An instrument shelf on a clinic cart has a low rail round it. Two posts carry the rail, and the screw through each post also holds the shelf down. Datum: centre of the post's foot.

- Foot: stands on a nylon washer, 20 mm across.
- Top: a flat rail, 4 mm thick and 15 mm wide, with rounded ends.
- An M5 × 60 screw passes rail and post. It must enter its thread by 10 mm; the thread starts 9 mm below the foot.
- Front: a 6 mm side rod arrives level, 19 mm above the foot, and ends 3.5 mm short of the post's axis.
- Load: the screw's clamping force, and knocks on the rail.
- Wiped daily with disinfectant.
- 400 posts a year.

The screw sets the height: 60 − 4 − 9 − 10 = 37 mm. The rail sets the diameter, since 15 mm matches its rounded ends.

I turn the post from 303 stainless bar. It machines freely and needs no coating against disinfectant without chlorine. Chlorine bleach can pit it, and must be wiped off with water. A 5.5 mm bore clears the M5 screw and leaves a 4.75 mm wall, so the post takes the clamping force as a plain column.

The side rod enters a 6.1 mm cross hole by 4 mm, which keeps it 1 mm off the screw. The hole is drilled from the front only, so the visible back stays closed. Clamped between shelf and rail, the post needs no thread of its own. The top edge has a 0.3 mm chamfer, and tumbling takes off the outer burrs. It hardly reaches the burr where the cross hole breaks into the bore, so the 5.5 mm drill goes through once more after cross-drilling, to clear the screw's way.

The part in CadQuery (millimetres):

```python
"""Post."""

import cadquery as cq

SHELF_Z = 677
SHELF_T = 8
POST_H = 37
POST_WASHER_T = 1
ROD_Z = 705
POST_Z = SHELF_Z + SHELF_T + POST_WASHER_T
POST = [(2.75, 0), (7.5, 0), (7.5, POST_H - 0.3), (7.2, POST_H), (2.75, POST_H)]

post = cq.Workplane("XZ").polyline(POST).close().revolve(360, (0, 0, 0), (0, 1, 0))
rod_hole = cq.Workplane("XZ", origin=(0, 0, ROD_Z - POST_Z)).circle(6.1 / 2).extrude(8)

result = post.cut(rod_hole)
```
